Design the cover that closes a micro servo's gearbox, guides its output and mounts it. Sizes are in mm; z = 0 at the seam, y from the case's centre.

- Below: a frame 11.2 x 21.0, with lips 0.5 high, 9.3 x 19.1 over their outer faces.
- Four thread-forming 1.2 screws at x = ±4.4, y = ±9.3 reach z = 3.6.
- Output at y = 4.8: journal 4.04, load 26 N; wheel 9.6 across up to z = 6.7; thrust ring at z = 6.95, needing 0.25 end play; horn from z = 8.5.
- The wheel's groove, radius 2.02 to 3.2, has its floor at z = 4.8. A 40° lug across it points to +y at mid-travel and must stop at ±100° under 0.09 N m.
- Gear pin, diameter 1: y = -1.2, top z = 7.7, load 16 N. Its wheels are at most 9.6 across, up to z = 3.4; its pinion, 3.77 across, ends at z = 6.65.
- Two M2 or 1.7 mounting screws, 26.7 apart, on a face at z = 0.
- -10 to 50 °C; 200,000 a year.

The gears set the shape. Only the output wheel and one pinion stand high, so a keyhole-shaped tower covers them and the rest of the roof stays at 5.2 mm. Beside the wheels the walls are 0.57 to 0.6, so I mould the piece in PA6, which flows into thin walls and makes a plain bearing.

- The output runs in a 4.1 bore. A 0.2 rim outside lengthens it to 1.0, of which 0.85 bears beyond the chamfer, and the 26 N then gives about 7.6 MPa.
- The pin's seat is 0.9 deep and ends 0.1 above the pin, so the pin can't hold the cover off its seam.
- A curved wall, 0.8 thick and 120° long, hangs into the wheel's groove. With the 40° lug that leaves ±100°.
- The screws form their threads in 0.95 pilot holes with wider mouths.
- The mounting tabs are 1.8 thick and 9.5 wide, with blended roots and 2.0 holes, which leave an M2 screw no play.

One core forms the bearing, the pin's seat and the locating walls, which keeps them in line.

CAD program (build123d, mm):

```python
"""Top case. Gear cover with tower and mounting tabs; z = 0 at the upper seam."""

from math import cos, radians, sin, tan
from build123d import *

CASE_W, CASE_L, CORNER_R = 11.2, 21.0, 0.6  # at the upper seam
TOP_H = 5.2
TOWER_H = 2.8
EDGE_R, SMALL_R, SEAM_BREAK = 0.3, 0.15, 0.08
DRAFT = 0.5
WALL = 0.9
ROOF = 0.8
ROOM_R, FLOOR_R, LEAD_IN = 0.4, 0.25, 0.3  # inside corners, and depth of the screw holes' mouths
REGISTER_PLAY = 0.05
DRAFT_SLOPE = tan(radians(DRAFT))
OUTPUT_Y, CENTRES = 4.8, 6.0
PIN_Y = OUTPUT_Y - CENTRES
TRAVEL = 100
TAB_W, TAB_SPAN, TAB_T, TAB_R, TAB_ROOT_R = 9.5, 30.0, 1.8, 0.7, 0.4
MOUNT_D, MOUNT_PITCH = 2.0, 26.7  # for M2 or 1.7 mm mounting screws
TOWER_D, LOBE_W = 11.0, 5.6
BEARING_D, RIM_D, PIN_PAD_D, RIM_H = 4.1, 5.5, 2.2, 0.2
GATE_Y, GATE_DISH_D, GATE_DISH_DEPTH, GATE_PIP_D, GATE_PIP_R = 0.5, 1.8, 0.15, 0.9, 0.1
GEAR_ROOM_D, LOBE_ROOM_W = 10.0, 4.3
PIN_BOSS_D, PIN_BOSS_H, PIN_SEAT_DEPTH = 2.1, 0.3, 0.9
STOP_IN_R, STOP_OUT_R, STOP_H = 2.25, 3.05, 2.0
TOWER_TOP = TOP_H + TOWER_H
SCREW_X, SCREW_Y = 4.4, 9.3
SCREW_CLEAR_D, SCREW_PILOT_D, POST_R = 1.4, 0.95, 1.2
SCREWS = [(sx * SCREW_X, sy * SCREW_Y) for sx in (-1, 1) for sy in (-1, 1)]
PIN_SEAT_PLAY = 0.02
PIN_D = 1.0
LUG_ANGLE = 40
UP = (Align.CENTER, Align.CENTER, Align.MIN)
DOWN = (Align.CENTER, Align.CENTER, Align.MAX)


def case_outline(z=0.0, inset=0.0):
    """The outside of the case in plan, drawn in by inset."""
    with BuildSketch(Plane.XY.offset(z)) as plan:
        RectangleRounded(CASE_W - 2 * inset, CASE_L - 2 * inset, CORNER_R - inset)
    return plan.sketch


def room_outline(inset, post_r, z=0.0):
    """The inside of the case in plan, between its walls and the four screw posts."""
    with BuildSketch(Plane.XY.offset(z)) as plan:
        Rectangle(CASE_W - 2 * inset, CASE_L - 2 * inset)
        with Locations(SCREWS):
            Circle(post_r, mode=Mode.SUBTRACT)
        square_corners = [v for v in plan.vertices() if abs(abs(v.X) - (CASE_W / 2 - inset)) < 1e-6 or abs(abs(v.Y) - (CASE_L / 2 - inset)) < 1e-6]
        fillet(square_corners, ROOM_R)
    return plan.sketch


def keyhole(diameter, lobe_w, z=0.0):
    """The tower in plan: a circle round the output and a lobe round the gear pin."""
    with BuildSketch(Plane.XY.offset(z)) as plan:
        with Locations((0, OUTPUT_Y)):
            Circle(diameter / 2)
        with Locations((0, PIN_Y + CENTRES / 2)):
            SlotCenterToCenter(CENTRES, lobe_w, rotation=90)
        fillet([v for v in plan.vertices() if abs(abs(v.X) - lobe_w / 2) < 1e-6 and v.Y > PIN_Y + 0.1], EDGE_R)
    return plan.sketch


def polar(radius, angle):
    return radius * cos(radians(angle)), radius * sin(radians(angle))


def sector(inner_r, outer_r, start, end, z=0.0, y=0.0):
    with BuildSketch(Plane.XY.offset(z).shift_origin((0, y, z))) as plan:
        with BuildLine():
            Line(polar(inner_r, start), polar(outer_r, start))
            CenterArc((0, 0), outer_r, start, end - start)
            Line(polar(outer_r, end), polar(inner_r, end))
            CenterArc((0, 0), inner_r, start, end - start)
        make_face()
    return plan.sketch


def rims(part, z, radius):
    """The round edges of that radius at that height."""
    return [e for e in part.edges().filter_by(GeomType.CIRCLE) if abs(e.arc_center.Z - z) < 1e-4 and abs(e.radius - radius) < 0.025]


def level_face(part, z):
    """The largest level face at that height."""
    return part.faces().filter_by(Plane.XY).filter_by_position(Axis.Z, z - 1e-4, z + 1e-4).sort_by(SortBy.AREA)[-1]


def drafted(plan, height, angle=DRAFT, end_r=0):
    """A level sketch extruded up (down, for a negative height); it narrows as it goes, and end_r rounds its far end."""
    way, z = Vector(0, 0, 1 if height > 0 else -1), plan.vertices()[0].Z
    with BuildPart() as prism:
        extrude(plan, abs(height), dir=way)
        draft(prism.faces().filter_by(lambda f: abs(f.normal_at().Z) < 0.1), Plane((0, 0, z), z_dir=way), angle)
        if end_r:
            fillet(level_face(prism, z + height).edges(), end_r)
    return prism.part


def tower_foot(tower):
    """The tower with a blend round its foot, as far as the deck is flat."""
    with BuildPart() as foot:
        with Locations((0, 0, TOP_H)):
            Box(2 * CASE_W, 2 * CASE_L, EDGE_R, align=DOWN)
        add(tower)
        fillet(level_face(foot, TOP_H).inner_wires()[0].edges(), SMALL_R)
        add(drafted(case_outline(TOP_H - EDGE_R, EDGE_R + SMALL_R), 2 * EDGE_R), mode=Mode.INTERSECT)
    return foot.part


ceiling, tower_ceiling = TOP_H - WALL, TOWER_TOP - ROOF
with BuildPart() as case:
    # mounting tabs, blended into the end walls
    root_y = CASE_L / 2 - SEAM_BREAK
    with BuildSketch():
        RectangleRounded(TAB_W, TAB_SPAN, TAB_R)
        Rectangle(CASE_W - CORNER_R, 2 * root_y)
        fillet([v for v in vertices() if abs(abs(v.X) - TAB_W / 2) < 1e-6 and abs(v.Y) < CASE_L / 2], TAB_ROOT_R)
    extrude(amount=TAB_T)
    draft(case.faces().filter_by(lambda f: abs(f.normal_at().Z) < 0.1), Plane.XY, DRAFT)
    fillet([e for e in level_face(case, TAB_T).edges() if abs(e.center().Y) > root_y - SEAM_BREAK], SMALL_R)
    with BuildSketch(Plane.YZ):
        with Locations((0, TAB_T)):
            Rectangle(2 * (root_y + TAB_ROOT_R), TAB_ROOT_R, align=(Align.CENTER, Align.MIN))
        with Locations([(side * (root_y + TAB_ROOT_R), TAB_T + TAB_ROOT_R) for side in (-1, 1)]):
            Circle(TAB_ROOT_R, mode=Mode.SUBTRACT)
    extrude(amount=TAB_W / 2 - FLOOR_R, both=True)
    with GridLocations(0, MOUNT_PITCH, 1, 2):
        Cone(MOUNT_D / 2, MOUNT_D / 2 + TAB_T * DRAFT_SLOPE, TAB_T, align=UP, mode=Mode.SUBTRACT)

    # gear box
    add(drafted(case_outline(), TOP_H, end_r=EDGE_R))

    # tower, blended into the deck, with the rim round the output, the pad over the gear pin and the gate's dish
    tower = drafted(keyhole(TOWER_D, LOBE_W, TOWER_TOP), -TOWER_H - 2 * EDGE_R, -DRAFT)
    add(tower)
    add(tower_foot(tower))
    fillet(level_face(case, TOWER_TOP).edges(), SMALL_R)
    with Locations((0, OUTPUT_Y, TOWER_TOP)):
        Cylinder(RIM_D / 2, RIM_H, align=UP)
    with Locations((0, PIN_Y, TOWER_TOP)):
        Cylinder(PIN_PAD_D / 2, RIM_H, align=UP)
    fillet(rims(case, TOWER_TOP + RIM_H, RIM_D / 2), SMALL_R)
    with Locations((0, GATE_Y, TOWER_TOP - GATE_DISH_DEPTH)):
        Cylinder(GATE_DISH_D / 2, GATE_DISH_DEPTH + RIM_H, align=UP, mode=Mode.SUBTRACT)
        Cylinder(GATE_PIP_D / 2, GATE_DISH_DEPTH + RIM_H, align=UP)
    fillet(rims(case, TOWER_TOP + RIM_H, GATE_PIP_D / 2), GATE_PIP_R)

    # room for the gears, which thins the walls to 0.6 beside the wheels
    add(drafted(room_outline(WALL, POST_R), ceiling, end_r=FLOOR_R), mode=Mode.SUBTRACT)
    add(drafted(keyhole(GEAR_ROOM_D, LOBE_ROOM_W), tower_ceiling, end_r=FLOOR_R), mode=Mode.SUBTRACT)
    with BuildSketch(mode=Mode.PRIVATE) as wheel_room:
        with Locations((0, PIN_Y)):
            Circle(GEAR_ROOM_D / 2)
    add(drafted(wheel_room.sketch, ceiling, end_r=SMALL_R), mode=Mode.SUBTRACT)

    # stop: a curved wall that hangs in the output gear's groove; the lug meets its ends
    lug_end = TRAVEL + LUG_ANGLE / 2
    add(drafted(sector(STOP_IN_R, STOP_OUT_R, 90 + lug_end, 450 - lug_end, tower_ceiling, OUTPUT_Y), -STOP_H))

    # output bearing and the gear pin's upper seat
    seat_r, seat_mouth = (PIN_D + PIN_SEAT_PLAY) / 2, tower_ceiling - PIN_BOSS_H
    with Locations((0, OUTPUT_Y, tower_ceiling)):
        Cylinder(BEARING_D / 2, ROOF + RIM_H, align=UP, mode=Mode.SUBTRACT)
    with Locations((0, PIN_Y, seat_mouth)):
        Cylinder(PIN_BOSS_D / 2, PIN_BOSS_H, align=UP)
        Cylinder(seat_r, PIN_SEAT_DEPTH, align=UP, mode=Mode.SUBTRACT)
    chamfer(rims(case, tower_ceiling, BEARING_D / 2) + rims(case, seat_mouth, seat_r), SMALL_R)

    # pilot holes for the case screws
    with Locations(SCREWS):
        Cone(SCREW_PILOT_D / 2, SCREW_PILOT_D / 2 - ceiling * DRAFT_SLOPE, ceiling, align=UP, mode=Mode.SUBTRACT)
        Cone(SCREW_CLEAR_D / 2, SCREW_PILOT_D / 2 - REGISTER_PLAY, LEAD_IN, align=UP, mode=Mode.SUBTRACT)

result = case.part
```
